A lid that reaches 500 °C hangs from a cooler vacuum lid by one central stem, which must be able to rise 6 mm when the hot lid lands. Measured from the ledge it hangs on, which has an 18 mm hole, the stem has a 28 mm bore above it, 13 mm high up to the vacuum lid, with a 3 mm key pin at radius 11.7; a spring 12 mm across needs 35 mm between stem and vacuum lid; and the hot lid's 18 mm hub bore lies from 36 to 49 mm below, crossed at 43 by an M4 screw in line with the key pin. It carries 125 N with the spring, takes 85 N sideways at 60 mm below the ledge as the lid centres itself, should pass little heat upward, works in vacuum, and is needed 40 times a year.

Everything is set out from the ledge. The head is 27.8 mm across and 7 high, which leaves the 6 mm of rise below the vacuum lid. A slot 3.2 mm wide, open to the head's rim, slides on the key pin and keeps the hot lid from turning.

The 17.8 mm shank is 48.5 long and so stops 0.5 mm short of the hub's floor. A 4.1 mm cross hole at 43 takes the hub's screw.

The spring stands in a pocket of 12.5 mm that goes 22 mm below the ledge: 22 + 13 = 35. The pocket also cuts the metal that leads heat upward from 249 to 126 mm² over that length. The remaining 2.65 mm wall is strong enough, as the side push gives 85 × 60 / 419 mm³ = 12 MPa under the head.

It is turned from 316L bar. The slot is then milled and the cross hole drilled in a jig.

CAD program (CadQuery, mm):

```python
"""Hanger stem. The origin is under its head."""

import cadquery as cq

LEAD = 0.5
FRAME_TOP = 1062
PLATE = 8
PLATE_Z = FRAME_TOP + PLATE
FLANGE_T = 25
SEAL_Z = PLATE_Z + FLANGE_T
SEAT_Z = 1025
LIFT = 350
FLOAT, FLOAT_USED = 6, 3  # the hot reaction chamber takes 2 more
LID_Z = SEAL_Z + LIFT
CUP_H = 17
CUP_FLOOR = 4
STEM_D = 18
KEY_PIN_R = 11.7
KEY_SLOT = (8, 3.2, 1.5)
KEY_SLOT_R = KEY_PIN_R + 2.2
STEM_HOLE = 4.1
SPRING_L = 35
SPRING_POCKET = 12.5
INNER_LID_Z = SEAT_Z + LIFT - FLOAT_USED
HUB_SCREW_UP = 17

seat = LID_Z - CUP_H + CUP_FLOOR
head, pin = CUP_H - CUP_FLOOR - FLOAT, INNER_LID_Z + HUB_SCREW_UP - seat

width, height, corner = KEY_SLOT
key_slot = (
    cq.Workplane("XY", origin=(KEY_SLOT_R, 0, 0))
    .box(width, height, head, centered=(True, True, False))
    .edges("|Z")
    .fillet(corner)
)
cross_hole = (
    cq.Workplane("YZ", origin=(0, 0, pin))
    .circle(STEM_HOLE / 2)
    .extrude(STEM_D, both=True)
)

stem = (
    cq.Workplane("XY")
    .circle((STEM_D + 9.8) / 2)
    .extrude(head)
    .faces("<Z")
    .workplane()
    .circle((STEM_D - 0.2) / 2)
    .extrude(5.5 - pin)
    .faces("<Z or >Z")
    .edges()
    .chamfer(LEAD)
    .faces(">Z")
    .workplane()
    .hole(SPRING_POCKET, SPRING_L - FLOAT)
    .cut(key_slot)
    .cut(cross_hole)
)

result = stem
```
